Needed: a push rod between a servo's crank and the wrist of a robot arm, three a year.

It joins two bought ball links whose ball centres are 163 mm apart. Each link has an M3 thread, 10 mm deep, whose mouth is 17 mm from the ball's centre. A thin nut, 1.5 mm, locks each link. The fitter sets the length at assembly, and needs about 2 mm in hand at each end.

The rod pushes and pulls alternately, with up to 153 N when the wrist is at the end of its range. It lies open on the arm, where it may be knocked. It shouldn't need paint.

Pushing is the hard case, so buckling sets the diameter. A plain 3 mm rod between balls 163 mm apart would buckle at about 285 N, less than twice the load and little for a rod that gets knocked. At 4 mm the figure is π² × 193,000 × 12.6 / 163² = 900 N.

I therefore take 4 mm bright bar in stainless 303, which needs no coating, and turn only the ends down to 3 mm for the M3 threads. A short cone joins the two diameters. In the thread, 153 N gives 30 MPa.

The rod is 145 mm long and goes 8 mm into each link, leaving 2 mm of the link's depth for adjustment. Each thread is 13 mm long: 8 in the link, 1.5 under the nut, and the rest for setting.

CAD program (CadQuery, mm):

```python
"""Wrist rod."""

import cadquery as cq

FORE_L = 198
WRIST_SERVO_AT = 35
ROD_D = 3
LINK_L = 17
ROD_IN = 8
ROD_THREAD = 13
LONG_ROD_D = 4

length = FORE_L - WRIST_SERVO_AT - 2 * (LINK_L - ROD_IN)

profile = [
    (0, 0),
    (ROD_D / 2, 0),
    (ROD_D / 2, ROD_THREAD + 1.5),
    (LONG_ROD_D / 2, ROD_THREAD + 2.5),
    (LONG_ROD_D / 2, length - ROD_THREAD - 2.5),
    (ROD_D / 2, length - ROD_THREAD - 1.5),
    (ROD_D / 2, length),
    (0, length),
]

result = (
    cq.Workplane("XZ")
    .polyline(profile)
    .close()
    .revolve(360, (0, 0, 0), (0, 1, 0))
    .faces("<Z or >Z")
    .edges()
    .chamfer(0.4)
)
```
